A six-legged alien needs feet that look like claws. This is the left-hand one, three to a robot, 150,000 a year.

It pushes by hand onto a hollow peg that stands 8 mm out from a plate on the leg: 6.9 mm in diameter, with three ribs over 7.08. Round the peg's foot are 16 teeth, 7.3 mm at the root, 8.1 at the tip and 1.1 high. They must set the claw in steps of 22.5° and keep it from turning.

Take the plate's face and the peg's axis as datum. The toe should meet the floor about 40 mm below the axis, 30 mm ahead of it and no more than 10 mm outboard. Nothing may reach inboard of the plate's face, and nothing further than 40 mm outboard.

At worst one toe carries the whole robot, 2.7 N. It walks on tables and hard floors.

The toe sits 30 mm ahead of the peg, so on an upright leg the load tries to turn the claw with 2.7 × 30 = 81 N mm. As the leg leans the lever can grow, at most to the toe's 51 mm from the axis: 2.7 × 51 = 138 N mm. Grooves at the mouth of the bore take that on the peg's 16 teeth, with 138 / 3.85 = 36 N in all or 2.2 N a tooth. They have 0.05 mm of clearance, and the bore behind them grips the ribs.

From a root 10 mm square an arm rises outward at 45°, then a crescent finger curls down and back under it. Two arcs of 44 and 38.3 mm, set off from each other, taper the finger to a round tip of 2 mm radius, 41 mm below the axis. The claw reaches 30 mm outboard.

It is moulded in ABS. So bulky a shape would sink if solid, so it is hollow from one face: walls of 1.2 mm, with ribs across finger and arm. Draft thickens these from 1 mm in the outline to 1.5 at the arm's floor and 1.7 at the finger's. The wall between arm and finger has a pocket on either side and grows likewise, from 1.2 to 1.8. The floor itself is only 1.3 to 1.5 mm, so as drawn the ribs and this wall will leave sink marks on the closed face. Before the mould is cut they must come down to 0.9 mm at the floor. Pockets in the root leave an eight-sided barrel round the 8.4 mm deep bore. All of these draw with the mould; only the bore needs a slide.

CAD program (CadQuery, mm):

```python
"""Left claw. The origin lies on the peg's axis at the plate's face; x runs outboard, y up and z ahead."""

import math
import cadquery as cq

PITCH = 10
GAP = 0.2  # the root is this much thinner than it is wide
ROD = PITCH - GAP
DRAFT = 0.6
CORE_DRAFT = 1.5
WALL = 1.0
BORE = 7
MOUTH, MOUTH_DEPTH = 7.85, 1  # MOUTH less 0.2 is the width of the root's pockets
SOCKET_DEPTH = 4.9
LAND = 2.9  # the plain part of a hole, back from the depth that a peg reaches
TAPER = math.tan(math.radians(CORE_DRAFT))  # of the rest of a hole
POCKET_FROM = 1.9  # the root's pockets begin this far off its middle
BARREL_FLATS = 9
CLAW_PEG = 8
SPLINES, SPLINE = 16, (3.65, 4.05, 1.1)  # root, tip and length of the teeth that set a claw in steps of 22.5 degrees
CLAW_ROOT, CLAW_BORE_DEPTH = 10, 8.4
CLAW_OUTER, CLAW_INNER = (-14 - 1j, 44), (-17 - 4.5j, 38.3)  # centre and radius of the finger's two arcs
CLAW_TIP, CLAW_APEX = 2, 25
CLAW_HOLLOW = ((26, 7.5), (8, 14.5), (-5, 18.8), (-18, 22.6), (-30, 25), (-46, 27.4))  # y, z of the open face
CLAW_BACK = ((23, 25, 0.85), (8, 24.9, 0.5), (-3, 26.6, 0.12))  # y, z under the apex, and the back's slope along x
CLAW_KNUCKLE = ((-6, 28), (-8, 30.2))
CLAW_TOE = ((-20, 31.5), (-46, 32.6))
CLAW_SWEEP = 1.8  # slope of the arm's closed face
CLAW_WALL, CLAW_RIB = 1.2, 1.0
CLAW_ARM_RIB = 18.5
CLAW_RIB_ANGLES = (1.5, -19, -40)
PLAY = 0.1


def heading(a, b):
    return math.degrees(math.atan2((b - a).imag, (b - a).real))


def polar(length, angle):
    return length * complex(math.cos(math.radians(angle)), math.sin(math.radians(angle)))


def meet(a, from_a, b, from_b):
    """The place at these distances from a and b, left of the line from a to b."""
    span = abs(b - a)
    along = (from_a**2 - from_b**2 + span**2) / (2 * span)
    return a + (b - a) / span * complex(along, math.sqrt(from_a**2 - along**2))


def drawn(corners, z0, z1, angle=DRAFT):
    """An outline drawn from z0 up to z1, narrowing by the mould's draft."""
    return cq.Workplane("XY", origin=(0, 0, z0)).polyline(corners).close().extrude(z1 - z0, taper=angle)


def cone(centre, radius, z1, angle=DRAFT):
    """A disc drawn from the root's hollow face up to z1; it widens if the angle is negative."""
    height = z1 + ROD / 2
    end = radius - height * math.tan(math.radians(angle))
    return (
        cq.Workplane(obj=cq.Solid.makeCone(radius, end, height))
        .rotate((0, 0, 0), (0, 0, 1), 70)  # keeps the seam off the claw's faces
        .translate((centre.real, centre.imag, -ROD / 2))
    )


def rib(origin, angle, start, end, z1, width=CLAW_RIB):
    """A wall between pockets, along a ray from the origin; it thickens towards z1 by the draft."""
    height = z1 + ROD / 2
    low = width / 2
    high = low + height * math.tan(math.radians(DRAFT))
    return (
        cq.Workplane("YZ", origin=(start, 0, 0))
        .polyline([(-low, 0), (low, 0), (high, height), (-high, height)])
        .close()
        .extrude(end - start)
        .rotate((0, 0, 0), (0, 0, 1), angle)
        .translate((origin.real, origin.imag, -ROD / 2))
    )


def bore_profile(depth, reach=SOCKET_DEPTH):
    """A hole from its floor up to its mouth: a plain land for a peg that reaches this deep, and a drafted entry."""
    r, land = BORE / 2, min(reach - LAND, depth - 1)
    entry = max(PLAY, (land - MOUTH_DEPTH) * TAPER)
    return [(0, -depth), (r - max(depth - reach, 0) * TAPER, -depth), (r, -min(depth, reach)), (r, -land), (r + entry, -MOUTH_DEPTH)]


CLAW_REACH = 60  # past the claw on every side


def claw_arm(z1, inset=0.0):
    """The square root and the arm that rises from it at 45 degrees, past the finger's outer arc."""
    half, lean, far = PITCH / 2, inset * math.sqrt(2), CLAW_REACH / 2
    end = CLAW_ROOT + far
    if inset:
        start = CLAW_ROOT + inset
        corners = [(start, -half + lean + inset), (end, far - half + lean), (end, far + half - lean), (start, half - lean + inset)]
        return drawn(corners, -ROD / 2, z1)
    root = drawn([(0, -half), (CLAW_ROOT, -half), (CLAW_ROOT + PITCH, half), (0, half)], -ROD / 2, z1)
    arm = drawn([(CLAW_ROOT - PITCH, -half), (CLAW_ROOT, -half), (end, far - half), (end, far + half)], -ROD / 2, z1)
    return root.union(arm)


def claw_outline(z1, inset=0.0):
    """The arm and the crescent under it, with its round tip, drawn up to z1."""
    (outer, big), (inner, small) = CLAW_OUTER, CLAW_INNER
    tip = meet(outer, big - CLAW_TIP, inner, small + CLAW_TIP)
    out_end, in_end = heading(outer, tip), heading(inner, tip)
    far = CLAW_REACH / 2
    back, belly = tip + polar(5, out_end), tip - polar(5, in_end)
    beyond = tip + polar(9, out_end - 90)
    tip_xy, back_xy, belly_xy, beyond_xy = ((p.real, p.imag) for p in (tip, back, belly, beyond))

    # the finger runs up to the middle of the arm
    zone = [tip_xy, back_xy, (CLAW_ROOT + far, -45), (CLAW_ROOT + far, far), (CLAW_ROOT, 0), belly_xy]
    finger = drawn(zone, -ROD / 2, z1, 0).cut(cone(inner, small + inset, z1, -DRAFT))
    if inset:
        # a pocket in the finger ends at the arm's lower wall
        corner = complex(CLAW_ROOT, -PITCH / 2)
        finger = finger.cut(rib(corner + polar(PITCH, 135), 45, 0, CLAW_REACH, z1, 2 * PITCH))

    end = cone(tip, CLAW_TIP - inset, z1).intersect(drawn([tip_xy, belly_xy, beyond_xy, back_xy], -ROD / 2, z1, 0))
    return claw_arm(z1, inset).union(finger).intersect(cone(outer, big - inset, z1)).union(end)


def claw_arm_zone(z0, z1):
    """Root and arm, seen from the hollow side; the finger lies below the arm's lower wall."""
    far = CLAW_REACH / 2
    corner = (CLAW_ROOT + 9, 9 - PITCH / 2)
    return drawn([(CLAW_ROOT + far, far - PITCH / 2), (-far, far - PITCH / 2), (-far, -PITCH), (corner[0] - 2, -PITCH), corner], z0, z1, 0)


def claw_open_side():
    """All that lies beyond the claw's hollow face."""
    edge = CLAW_HOLLOW
    root, far = -ROD / 2, CLAW_REACH / 2
    arm = (
        cq.Workplane("XZ")
        .polyline([(-far, root), (CLAW_ROOT, root), (CLAW_ROOT + far, root + far), (-far, root + far)])
        .close()
        .extrude(CLAW_REACH, both=True)
        .intersect(claw_arm_zone(-CLAW_REACH, CLAW_REACH))
    )
    return (
        cq.Workplane("YZ", origin=(-CLAW_REACH, 0, 0))
        .moveTo(*edge[0])
        .spline(edge[1:], includeCurrent=True)
        .lineTo(-CLAW_REACH, edge[-1][1])
        .lineTo(-CLAW_REACH, -far)
        .lineTo(CLAW_REACH, -far)
        .lineTo(CLAW_REACH, edge[0][1])
        .close()
        .extrude(2 * CLAW_REACH)
        .cut(arm)
    )


def claw_closed_side(wall=0.0):
    """All that lies beyond the claw's closed face, or beyond the floor of its pockets."""
    far, (y, z, _) = CLAW_REACH * 0.7, CLAW_BACK[-1]
    x0, x1 = CLAW_ROOT + 4, CLAW_ROOT + 22
    knuckle, toe = [(y, z - wall), *((a, b - wall) for a, b in CLAW_KNUCKLE)], [(a, b - wall) for a, b in CLAW_TOE]

    sections = []
    for at, height, slope in CLAW_BACK:
        low = [(x, height - wall + slope * (x - CLAW_APEX)) for x in (x0, x1)]
        corners = [cq.Vector(a, at, b) for a, b in (*low, (x1, far), (x0, far))]
        sections.append(cq.Wire.makePolygon(corners, close=True))
    back = cq.Workplane(obj=cq.Solid.makeLoft(sections))

    start = (y + 2, z - wall + 2)
    finger = (
        cq.Workplane("YZ", origin=(-CLAW_REACH, 0, 0))
        .moveTo(*start)
        .lineTo(*knuckle[0])
        .threePointArc(knuckle[1], knuckle[2])
        .threePointArc(toe[0], toe[1])
        .lineTo(toe[-1][0], far)
        .lineTo(start[0], far)
        .close()
        .extrude(2 * CLAW_REACH)
    )

    foot, root = CLAW_ROOT + wall, ROD / 2
    sweep = (
        cq.Workplane("XZ", origin=(0, far - PITCH, 0))
        .polyline([(-1, root), (foot, root), (foot + (far - root) / CLAW_SWEEP, far), (-1, far)])
        .close()
        .extrude(far)
        .intersect(claw_arm_zone(0, far))
    )
    return back.union(finger).union(sweep)


def claw_pockets():
    top = CLAW_TOE[-1][1]
    hollow = claw_outline(top, CLAW_WALL)
    for angle in CLAW_RIB_ANGLES:
        hollow = hollow.cut(rib(CLAW_OUTER[0], angle, 3 * PITCH, 5 * PITCH, top))
    hollow = hollow.cut(rib(complex(CLAW_ARM_RIB, 0), 90, 0, 2 * PITCH, top))
    return hollow.cut(claw_closed_side(CLAW_WALL + 0.3))


def claw_hole(outside=PLAY):
    """The bore in the root, along x, with grooves for the peg's teeth."""
    profile = bore_profile(CLAW_BORE_DEPTH, CLAW_PEG + PLAY)
    r = profile[-1][0] + MOUTH_DEPTH * TAPER
    profile += [(r, 0), (r, outside), (0, outside)]
    bore = cq.Workplane("XY").polyline([(-z, radius) for radius, z in profile]).close().revolve(360, (0, 0, 0), (1, 0, 0))
    teeth = [polar(SPLINE[k % 2] + PLAY / 2, k * 180 / SPLINES) for k in range(2 * SPLINES)]
    grooves = (
        cq.Workplane("YZ", origin=(-outside, 0, 0))
        .polyline([(p.real, p.imag) for p in teeth])
        .close()
        .extrude(outside + SPLINE[2] + PLAY)
    )
    return bore.union(grooves)


def claw_root_pockets():
    """The pockets on both faces of the root leave an eight-sided barrel round the bore."""
    half = MOUTH / 2 - PLAY
    x0, x1 = CLAW_WALL, CLAW_ROOT - WALL
    barrel = (
        cq.Workplane("YZ")
        .polygon(8, BARREL_FLATS / math.cos(math.pi / 8))
        .extrude(CLAW_ROOT)
        .rotate((0, 0, 0), (1, 0, 0), 180 / 8)
    )
    return (
        cq.Workplane("XY", origin=((x0 + x1) / 2, 0, -ROD / 2))
        .rect(x1 - x0, 2 * half)
        .extrude(ROD / 2 - POCKET_FROM, taper=DRAFT)
        .cut(barrel)
        .mirror("XY", union=True)
    )


def make_left_claw():
    return (
        claw_outline(CLAW_TOE[-1][1] + 1)
        .cut(claw_open_side())
        .cut(claw_closed_side())
        .cut(claw_pockets())
        .cut(claw_root_pockets())
        .cut(claw_hole())
    )


result = make_left_claw()
```
